The side wings of our catch net hang on the two uprights of its frame. This part joins a wing to the upper, slanting stretch of an upright. The pole there is painted steel tube, 12 mm in diameter. The straight runs for about 205 mm between a bend at the bottom and the pole's open end, where a top bar plugs in and needs a little room.

The wing is thin mesh and is sewn on along one edge. The frame comes apart for storage, so the pole must slide in and out by hand. A ball that hits the wing pulls with a few newtons. Indoor use. Each net has one on either side, which makes 20,000 a year.

Thin mesh would tear at a few tied points, so the pull is spread along a sewn sleeve. It is one strip of 0.5 mm polyester cloth, 180 long and about 76 wide, die-cut and folded round the pole's line.

The loop has a 13.5 mm bore. It goes three quarters of the way round the pole, runs straight to its own flap and turns out onto it, where its last 10 mm are sewn down. A plain loop of 315° would stop about 1 mm above the flap, with no cloth to lap on it and sew through. A bore of 12.1 would be too tight: it leaves 0.3 mm of girth over the pole, less than a sewn seam varies, so the pole could jam. A bore of 13.5 leaves at least 4.7 mm, and the pole slides by hand. The strip's width is 26 for the flap, 40 round the pole and 10 to lap on the flap, whose first 8 mm close the loop under the pole. A flap 26 wide is left flat, which gives room for the seam that closes the loop and for the one that holds the mesh.

At 180 long the sleeve leaves about 25 mm of the straight free, shared between its two ends. It therefore doesn't ride up on the bend, where it would pucker, and the pole's end stays open for the top bar.

CAD program (CadQuery, mm):

```python
"""Slant sleeve."""

import math
import cadquery as cq

CLOTH = 0.5
POLE_D = 12
SLEEVE_PLAY, SLEEVE_LAP = 0.75, 10  # room all round, so that the pole slides by hand; the loop's end, which is sewn to the flap
SLANT_SLEEVE = (180, 26)

POLE_R = POLE_D / 2 + SLEEVE_PLAY


def sleeve_sheet(r, length, flap):
    """A hem round a pole that lies along x over the origin, with a flap to sew to. The loop's end turns out onto the flap, and is drawn 0.05 clear of it."""
    outer = r + CLOTH
    bend = 1
    low = CLOTH + 0.05
    turn_y, turn_z = -outer - bend, low + CLOTH + bend
    s = math.sqrt(0.5)
    return (
        cq.Workplane("YZ")
        .moveTo(-flap, 0)
        .lineTo(0, 0)
        .threePointArc((outer * s, outer + outer * s), (-outer, outer))
        .lineTo(-outer, turn_z)
        .threePointArc((turn_y + bend * s, turn_z - bend * s), (turn_y, turn_z - bend))
        .lineTo(turn_y - SLEEVE_LAP, low + CLOTH)
        .lineTo(turn_y - SLEEVE_LAP, low)
        .lineTo(turn_y, low)
        .threePointArc((turn_y + (bend + CLOTH) * s, turn_z - (bend + CLOTH) * s), (-r, turn_z))
        .lineTo(-r, outer)
        .threePointArc((r * s, outer + r * s), (0, CLOTH))
        .lineTo(-flap, CLOTH)
        .close()
        .extrude(length / 2, both=True)
    )


result = sleeve_sheet(POLE_R, *SLANT_SLEEVE)
```
